When the wearer of a prosthetic foot rolls onto the ball, the ankle adapter's nose presses 5.0 kN, through a face of 8 by 25 mm, onto a beech keel that dents at 7 to 10 MPa; this part goes between them. With the axis of the adapter's 26 mm barrel as datum, the nose bears 35 mm ahead and 3 mm below, and the keel's bed is 7 mm below, running from 12 to 55 mm ahead; it is 44 mm wide up to 44 mm ahead and widens evenly to 61 mm at 13 mm ahead. Foam covers everything beyond about 44 mm ahead on the centreline, or 40 mm ahead at 13 mm to each side, and a narrow strip along both sides, but the rest stays in view, should look like plain skin, and gets wet; 5,000 a year.

Bare wood would see 5,037 / 200 = 25 MPa, so the push has to be spread. The gap between nose and bed sets the thickness at 4 mm. Aluminium 6061-T6 is stiff enough for that and doesn't rust.

The plate runs from 13 to 52 mm ahead and keeps the taper of the keel's flanks throughout, from about 40 to 61 mm wide. That is some 1,930 mm², a mean of 2.6 MPa. The nose lands near the middle of the plate's length, so both ends share the load. The rear edge stays about 0.35 mm clear of the barrel.

Two countersunk holes for 3 mm wood screws sit 46 mm ahead and 13 mm to each side. The foam hides them there, and the visible face stays plain.

A flat outline at this volume suits a blanking die, with the countersinks cut in a jig. Powder coating gives the skin's colour.

CAD program (build123d, mm):

```python
"""Stop plate. Its underside lies at z = 0, and the barrel's axis at x = 0, z = 7; ahead is -x."""

from build123d import *

SEAT_R = 13
KEEL_W = 44
ANKLE_W = 61
FLARE_X = (-44, -13)
STOP_X, STOP_T = (-52, -SEAT_R), 4                # the stop plate runs from under the instep's foam to the seat
STOP_R = (6, 2)                                   # its front and rear corners
PLATE_SCREWS = [(-46, y) for y in (-13, 13)]      # they hold the stop plate, under the foam
PLATE_SCREW = (3, 20)                             # diameter and length
SCREW_PLAY = 0.5
UP = Vector(0, 0, 1)


def stop_corners():
    """x, y and radius of the stop plate's corners; its flanks follow the keel's."""
    flare = (ANKLE_W - KEEL_W) / 2 / (FLARE_X[1] - FLARE_X[0])
    half = [(x, KEEL_W / 2 + (x - FLARE_X[0]) * flare, radius) for x, radius in zip(STOP_X, STOP_R)]
    return [*((x, -y, radius) for x, y, radius in half), *reversed(half)]


def stop_outline():
    with BuildSketch() as outline:
        Polygon(*(corner[:2] for corner in stop_corners()), align=None)
        for side, radius in zip((0, -1), STOP_R):
            fillet(outline.vertices().group_by(Axis.X)[side], radius)
    return outline.sketch


# The ledge is the top of this plate, which spreads the push of the adapter's nose over the wood
# It has the skin's colour, and its rim and screws lie under the foam, so the ledge is one plain face
# Its rear edge stands clear of the adapter's barrel
with BuildPart() as plate:
    extrude(stop_outline(), amount=STOP_T, dir=UP)
    with Locations([(x, y, STOP_T) for x, y in PLATE_SCREWS]):
        CounterSinkHole((PLATE_SCREW[0] + SCREW_PLAY) / 2, PLATE_SCREW[0], counter_sink_angle=90)

result = plate.part
```
